Under a conveyor oven stands a cabinet that holds the switchgear and carries the oven on four bolted legs. This piece closes its front from the control bay to the infeed end. Yearly need: 300.

Datum: the cabinet's lower front edge, at its middle; x toward the infeed, y inward, z up, in mm.

- Join the control bay's frame, which ends at x 250 with its face at y 6, so that the controls lie recessed.
- Join the end wall, whose inner face is at x 731.5 and which begins only at y 32.
- Support the oven's tub at z 196.
- Take a leg on the outside, by M8 bolts at x 604 and 673, z 13. If the machine rocks, one leg bears 110 kg on four bolts, two of them here.
- Hold a removable floor panel against z 0, at x 270 and 560, y 14.
- Offer a bare earth point inside, at x 450, z 49.

All four sides of this wall meet a neighbour, so each edge is folded inward and the face stays flat. I use 1.5 mm DC01, laser cut and bent, and powder coated after welding with the earth point masked.

The top and bottom flanges are 25 mm deep. The upper one is welded under the tub; the lower one takes the floor panel's tapping screws in two 3.2 mm holes.

The two returns differ. At the infeed the end wall starts 32 mm back, so the return is 39 mm deep and laps it by 7 mm. Any return under 32 mm would leave the corner open. At the control bay 14 mm is enough: it forms the side of the recess and passes the frame's face by 8 mm, for welding.

The leg's bolts have 9 mm holes. One bolt taking a leg's whole load would put 110 x 9.81 / (8 x 1.5) = 90 N/mm² on the sheet, so no doubler.

The part in build123d (millimetres):

```python
"""Cabinet right front."""

from build123d import *

X, Y, Z = Vector(1, 0, 0), Vector(0, 1, 0), Vector(0, 0, 1)
SIDES = (-1, 1)
CUT = Mode.SUBTRACT
SHEET = 1.5
STOUT = 2
CLEAR = {3: 3.4, 4: 4.5, 5: 5.5, 6: 6.6, 8: 9, 12: 13}
PILOT = 3.2  # for 4.2 tapping screws
CAB_L, CAB_W, CAB_H, CAB_Z = 1466, 520, 196, 361
CAB_FLANGE = 25
CAB_RETURN = 39
BAY_L = 500
BAY_RETURN = 14
FLOOR_PANEL_X = BAY_L / 2
FLOOR_SCREWS = [(x, s * 246) for x in (20, 310) for s in SIDES] + [(469, s * 90) for s in SIDES]
LEG_BOLTS_X = (62, 131)
LEG_BOLT_Z = 374
LEG_X = CAB_L / 2 + STOUT


def block(xs, ys, zs, mode=Mode.ADD):
    """A box between two values on each axis."""
    with Locations([tuple(sum(pair) / 2 for pair in (xs, ys, zs))]):
        Box(*(abs(b - a) for a, b in (xs, ys, zs)), mode=mode)


def rounds(axis, places, d, span, mode=Mode.ADD):
    """Cylinders along X, Y or Z over span; places are their other two coordinates, in the order x, y, z."""
    k = (X, Y, Z).index(axis)
    with Locations([Plane((*p[:k], sum(span) / 2, *p[k:]), z_dir=axis).location for p in places]):
        Cylinder(d / 2, abs(span[1] - span[0]), mode=mode)


def holes(axis, places, d, span):
    rounds(axis, places, d, span, CUT)


def outline(corners, radius=0):
    """A flat face through corners, which radius rounds."""
    face = Face(Wire.make_polygon([Vector(*c) for c in corners]))
    return face.fillet_2d(radius, face.vertices()) if radius else face


def flange(a, b, out, up, t, high, high_b=None, corner=0):
    """Folds a flange square toward up, with inside radius t, on the edge a-b of a flat's inner face. out leaves the flat; high is over the outside."""
    a, b = Vector(a), Vector(b)
    middle = (out - up).normalized()
    arcs = [Edge.make_three_point_arc(*(a + up * t + way * r for way in (-up, middle, out))) for r in (t, 2 * t)]
    ends = [Edge.make_line(arcs[0] @ k, arcs[1] @ k) for k in (0, 1)]
    extrude(Face(Wire.combine(arcs + ends)[0]), (b - a).length, dir=(b - a).normalized())
    root = (out + up) * t
    leaf = outline([a + root, b + root, b + root + up * ((high_b or high) - 2 * t), a + root + up * (high - 2 * t)])
    if corner:
        leaf = leaf.fillet_2d(corner, leaf.vertices().sort_by(Axis((0, 0, 0), up))[2:])
    extrude(leaf, t, dir=out)


start = BAY_L / 2
first_return = BAY_RETURN

bend = 2 * SHEET
left, right = start + bend, CAB_L / 2 - SHEET - bend
with BuildPart() as side:
    block((left, right), (0, SHEET), (bend, CAB_H - bend))
    for z, out in ((bend, -Z), (CAB_H - bend, Z)):
        flange((left + SHEET, SHEET, z), (right - SHEET, SHEET, z), out, Y, SHEET, CAB_FLANGE)
    for x, out, high in ((left, -X, first_return), (right, X, CAB_RETURN)):
        flange((x, SHEET, bend + SHEET), (x, SHEET, CAB_H - bend - SHEET), out, Y, SHEET, high)
    holes(Y, [(s * (LEG_X - x), LEG_BOLT_Z - CAB_Z) for s in SIDES for x in LEG_BOLTS_X], CLEAR[8], (0, SHEET))
    holes(Z, [(s * (FLOOR_PANEL_X + x), CAB_W / 2 - y) for s in SIDES for x, y in FLOOR_SCREWS[1:4:2]], PILOT, (0, SHEET))

result = side.part
```
